Type, serial number and supply data must stay readable on a small vacuum gauge, and this part carries them. It goes on the top of an aluminium housing that is curved across its width to a radius of 30 mm. That curve is 27 mm wide before it turns into much tighter edges. Lengthwise, 28 mm is free between the housing's front edge, taken as the datum, and a raised plastic surround. The gauge works indoors, is wiped with alcohol now and then, and is baked out at 80 °C. 20,000 are needed a year.

Polyester film bears the bakeout and a wipe with alcohol, where paper would not last. It is die cut from self-adhesive film, so the outline costs nothing extra.

At 22 mm wide it stops about 2.5 mm short of the tighter edges on each side, where a film would tend to lift. It is 12.5 mm long, which fits easily in the 28 mm run.

The film is 0.1 mm thick. Bent to a 30 mm radius, its surface stretches by only 0.05/30 = 0.17%, so it lies down without forming. The corners have a 1 mm radius, because a sharp corner is the first place to peel.

The part in CadQuery (millimetres):

```python
"""Label, bent as it lies on the housing.

The origin is under its middle, on the housing's top, 13.5 mm behind the front edge; Y points to the rear and Z up.
"""

import cadquery as cq

WIDTH = 31.5
CROWN = 9.3
LOBE_R, LOBE_Z = 4, 2.5
LOBE = cq.Vector(WIDTH / 2 - LOBE_R, LOBE_Z)
LABEL_W = 22
LABEL_L = 12.5
LABEL_R = 1
LABEL_T = 0.1


def arc_of(z):
    """Centre and radius of the housing's arc, through its top or its underside at z, that touches both tighter edges."""
    rise = abs(z - LOBE_Z)
    radius = (LOBE.x**2 + rise**2 - LOBE_R**2) / (2 * (rise - LOBE_R))
    return cq.Vector(0, z - radius if z > 0 else z + radius), radius


radius = arc_of(CROWN)[1]
outline = cq.Workplane("XY").box(LABEL_W, LABEL_L, 2 * CROWN).edges("|Z").fillet(LABEL_R)
label = (
    cq.Workplane("XZ")
    .center(0, -radius)
    .circle(radius + LABEL_T)
    .circle(radius)
    .extrude(LABEL_L, both=True)
    .intersect(outline)
)

result = label
```
